Two of these blocks carry the feed carriage of a seam welder head on its shafts; the left one is turned half round. Datum: underside of the carriage plate, block's middle; x outward, y along the shaft, z up, mm.

- Plate: M5 screws at x ±11, y ±48; 5 mm dowels at x 0, y ±48.
- Shaft axis at z −52. Two ball bushes, 28 x 37, rated 774 N, with a 42 long spacer between; grease must enter the spacer's groove within y ±18.
- Greasing is from outside, above the deck, whose top is at z −20. The deck's opening ends at x 24.
- A screwdriver must cross the block at y −1.5 and 7.5, z −14.
- Magnets, 6 x 3, at both ends, z −77, trip limit switches. Stops 36 across surround the shaft.
- Rollers press 49 N per block, up to 106 from its middle along y.
- 60 a year.

Both bushes sit in one straight 28 mm bore, so they are in line without adjustment. The block is milled from 6061-T6, 40 x 123 x 84 mm.

- **Length.** Circlip grooves 116 mm apart hold bushes and spacer. The bush centres are then 79 mm apart, and the rollers put at most 49 x (106 + 39.5) / 79 = 90 N on one bush, far below 774 N.
- **Width.** 40 mm leaves 6 mm of wall beside the bore and 4 mm to the deck's edge.
- **Window.** An opening of 44 x 24 mm lets the screwdriver across and ends 6 mm above the bore.
- **Grease.** A nipple thread 10 mm under the plate meets a 4.5 mm hole drilled from the top down to the bore, at y −15.5. The plate shuts its upper end.
- **Magnets.** The block reaches down past the bore to hold them 25 mm below the shaft, 4 mm clear of the stops.

CAD program (FreeCAD, mm):

```python
"""Bush block."""

import FreeCAD as App
import Part
from FreeCAD import Vector

BUSH_D = 28
MAGNET_SEAT = (6.1, 3)
CLIP_GROOVE = 29.4
CLIP_SLOT = 1.3
CLIP_EDGE = 2.2
NIPPLE_THREAD = 5.5
FEED_SHAFT_Z = 64
FEED_SENSOR_Z = 39
CARRIAGE_Z = 116
SADDLE_W = 40
SADDLE_L = 123
SADDLE_H = 84
SADDLE_WINDOW = (13, -20)
SADDLE_BOLTS = (22, 96)
SADDLE_OPENING, GREASE_WAY, NIPPLE_Y, NIPPLE_DROP = (44, 24, 9), 4.5, -15.5, 10
BUSH_END = SADDLE_L / 2 - CLIP_EDGE - CLIP_SLOT
SADDLE_DOWELS = [(0, k * SADDLE_BOLTS[1] / 2, 0) for k in (-1, 1)]
PITCH = {3: 0.5, 4: 0.7, 5: 0.8, 6: 1, 8: 1.25}
PIN_PRESS = 0.02
LEAD_IN = 0.5
DOWEL = 5
X, Y, Z = Vector(1, 0, 0), Vector(0, 1, 0), Vector(0, 0, 1)


def grid(across, along, at=(0, 0)):
    return [(at[0] + i * across / 2, at[1] + k * along / 2, 0) for i in (-1, 1) for k in (-1, 1)]


def drill(shape, places, way, d, deep):
    for p in places:
        shape = shape.cut(Part.makeCylinder(d / 2, deep, Vector(p), way))
    return shape


def lead_in(shape, places, way, d, size=LEAD_IN):
    for p in places:
        shape = shape.cut(Part.makeCone(d / 2 + size, d / 2, size, Vector(p), way))
    return shape


def bore_through(shape, places, way, d, thick, edge=LEAD_IN):
    shape = drill(shape, places, way, d, thick)
    shape = lead_in(shape, places, way, d, edge)
    return lead_in(shape, [Vector(p) + way * thick for p in places], way * -1, d, edge)


def tap(shape, places, way, m, deep):
    """Blind threads, with the core hole two pitches deeper."""
    shape = drill(shape, places, way, m, deep)
    return drill(shape, places, way, m - PITCH[m], deep + 2 * PITCH[m])


axis, flag = FEED_SHAFT_Z - CARRIAGE_Z, FEED_SENSOR_Z - CARRIAGE_Z
block = Part.makeBox(SADDLE_W, SADDLE_L, SADDLE_H, Vector(-SADDLE_W / 2, -SADDLE_L / 2, -SADDLE_H))

# the screwdriver's way across the block
long, high, r = SADDLE_OPENING
window = Part.makeBox(SADDLE_W, long, high,
                      Vector(-SADDLE_W / 2, SADDLE_WINDOW[0] - long / 2, SADDLE_WINDOW[1] - high / 2))
window = window.makeFillet(r, [e for e in window.Edges if e.BoundBox.XLength > SADDLE_W / 2])
block = block.cut(window)

block = bore_through(block, [(0, -SADDLE_L / 2, axis)], Y, BUSH_D, SADDLE_L)
for k in (-1, 1):
    block = drill(block, [(0, k * BUSH_END, axis)], Y * k, CLIP_GROOVE, CLIP_SLOT)
    block = drill(block, [(0, k * SADDLE_L / 2, flag)], Y * -k, *MAGNET_SEAT)

nipple = [(SADDLE_W / 2, NIPPLE_Y, -NIPPLE_DROP)]
block = drill(block, nipple, X * -1, 6, NIPPLE_THREAD + 2)  # the grease nipple is reached between deck and carriage
block = drill(block, nipple, X * -1, 6 - PITCH[6], SADDLE_W / 2 + 3)
block = drill(block, [(0, NIPPLE_Y, 0)], Z * -1, GREASE_WAY, -axis)  # the carriage plate shuts its top
block = tap(block, grid(*SADDLE_BOLTS), Z * -1, 5, 13)
block = drill(block, SADDLE_DOWELS, Z * -1, DOWEL - PIN_PRESS, 11)

result = block.removeSplitter()
Part.show(result)
```
